- What it does: at the front of a freezing cylinder, presses the finished ice cream forward to the outlet port.
- Datum: a shoulder on the beater's shaft, on the axis; forward is toward the door.
- Shaft ahead of the shoulder: 15.9 mm.
- Cylinder bore: 85 mm.
- Door's inner face: 23 mm forward. The 18 mm port in it is centred 26.5 mm below the axis.
- Beater rods behind: 33 to 41 mm from the axis, starting 0.5 mm ahead of the datum, on one diameter.
- It turns with the shaft at 176 rpm, clockwise seen from the door. The drive trips at 36 N m.
- Stiff ice cream at -6 °C; washed by hand each time.
- Make 200 a year.

The port lies off-centre, so the pusher must work near the wall rather than at the shaft. I use a bar with a pitched wing at each end, from one piece of 3 mm 304, laser-cut and bent.

The bar is 62 x 24 mm, with a 30 mm round in its middle and a 16.1 mm hole, and sits against the shoulder. Its ends stop at 31 mm, inside the beater rods. Each wing trails the bar and is folded forward by 60°, so as it turns its sloping face drives ice cream toward the door.

The wings' outer corners reach a radius of 41 mm, 1.4 mm inside the bore. Their tips stand 17 mm forward and leave 6 mm to the door, so they sweep past the port without touching. Tumbling takes off the sharp edges before it is welded to the shaft. A seam at the front alone would leave a slit at the shoulder, where milk stays and no brush reaches. So it gets a closed 2 mm TIG seam all round on both faces: first behind, to the 22 mm shoulder, while the shaft there is still bare, then in front, to the 15.9 mm shaft. The bar's 24 mm alone would leave the rear seam a ledge of only 1 mm on either side; the 30 mm round gives it 4 mm. Both seams are laid at assembly, so the model shows the piece without them.

The beater's first spider stands 4 mm behind the bar, too close for a torch between them. It therefore slides on after the rear seam, from the shaft's rear end. I ask its designer for a 4 mm bevel at 45° on the rear of its bore, so that a weld from behind goes right through its 5 mm and leaves no slit in front.

The model, in FreeCAD:

```python
"""End pusher. A bar on the beater's nose, whose two pitched wings press the ice cream to the port.
The origin is on the axis at the shaft's shoulder; -z points forward, to the door."""

import math
import FreeCAD as App
import Part
from FreeCAD import Vector

X = Vector(1, 0, 0)
Z = Vector(0, 0, 1)
O = Vector(0, 0, 0)


def polar(r, angle):
    """A step in the wing's section, with the angle from y towards z."""
    return Vector(0, r * math.cos(math.radians(angle)), r * math.sin(math.radians(angle)))


STUB_D = 16
PUSHER_T = 3
PUSHER_HUB_D = 30  # leaves a ledge of 4 round the shaft's shoulder of 22, for the rear seam

# The section of folded sheet: the inside radius of the bend is the sheet's thickness
inside, outside = PUSHER_T, 2 * PUSHER_T
root = Vector(14, 0, 0)
corner = Vector(14, -18, 0)
tip = corner + polar(18, 240)
centre = corner + Vector(0, outside * math.tan(math.radians(30)), -outside)
root_far = root + polar(PUSHER_T, 270)
tip_far = tip + polar(PUSHER_T, 330)
outer = [centre + polar(outside, a) for a in (90, 120, 150)]
inner = [centre + polar(inside, a) for a in (150, 120, 90)]

section = Part.Wire([
    Part.LineSegment(root, outer[0]).toShape(),
    Part.Arc(*outer).toShape(),
    Part.LineSegment(outer[2], tip).toShape(),
    Part.LineSegment(tip, tip_far).toShape(),
    Part.LineSegment(tip_far, inner[0]).toShape(),
    Part.Arc(*inner).toShape(),
    Part.LineSegment(inner[2], root_far).toShape(),
    Part.LineSegment(root_far, root).toShape(),
])
wing = Part.Face(section).extrude(X * 17)

part = Part.makeBox(62, 24, PUSHER_T, Vector(-31, -12, -PUSHER_T))
hub = Part.makeCylinder(PUSHER_HUB_D / 2, PUSHER_T, Vector(0, 0, -PUSHER_T))  # welded to the shaft all round, on both faces
part = part.multiFuse([hub, wing, wing.rotated(O, Z, 180)])
part = part.cut(Part.makeCylinder((STUB_D + 0.1) / 2, PUSHER_T, Vector(0, 0, -PUSHER_T)))

result = part.removeSplitter()
Part.show(result)
```
